The four fingers of an electric prosthetic hand swing as one on a chromed steel axle of 5.97 mm, which passes an aluminium frame 10 mm thick. Two bearings, one from each side, sit in the frame's 8 mm bore and also keep the fingers off its faces, 0.8 mm away. When the hardest blow lands on the little finger, one bearing takes 1.4 kN. The swing is 45 degrees and slow, and 1,200 bearings are used a year.

The load is high and the room round the axle only 1 mm, which rules out a rolling bearing. A plain bush of phosphor bronze runs well on chromed steel and spares the aluminium.

It reaches 4.5 mm into the frame, so the two leave 1 mm between them. With its flange it bears on 4.85 mm of the axle: 1,400 N / (6 x 4.85 mm) = 48 MPa, at a slow and rare swing.

The flange is 10 mm across and 0.65 mm thick. It takes the side load of the finger beside it and leaves 0.15 mm of play there.

The outside is 8.04 mm for a press fit. Pressing closes the bore, so it is reamed to 6.02 mm and ends up about 0.03 mm over the axle. Outside and bore are turned and reamed in one set-up, which keeps the thin wall even.

The model, in CadQuery:

```python
"""Knuckle bush."""

import cadquery as cq

PRESS = 0.04
LEAD_IN = 0.3
BUSH_SHRINK = 0.02  # a bush is reamed over size by what its bore closes when it is pressed in
KNUCKLE_D = 6
BUSH_D, BUSH_L, BUSH_FLANGE_D, BUSH_FLANGE_T = 8, 4.5, 10, 0.65

d, bore = BUSH_D + PRESS, KNUCKLE_D + BUSH_SHRINK

bush = (
    cq.Workplane("XZ")
    .polyline(
        [
            (bore / 2, -BUSH_FLANGE_T + LEAD_IN),
            (bore / 2 + LEAD_IN, -BUSH_FLANGE_T),
            (BUSH_FLANGE_D / 2, -BUSH_FLANGE_T),
            (BUSH_FLANGE_D / 2, 0),
            (d / 2, 0),
            (d / 2, BUSH_L - LEAD_IN),
            (d / 2 - LEAD_IN, BUSH_L),
            (bore / 2, BUSH_L),
        ]
    )
    .close()
    .revolve(360, (0, 0, 0), (0, 1, 0))
)

result = bush
```
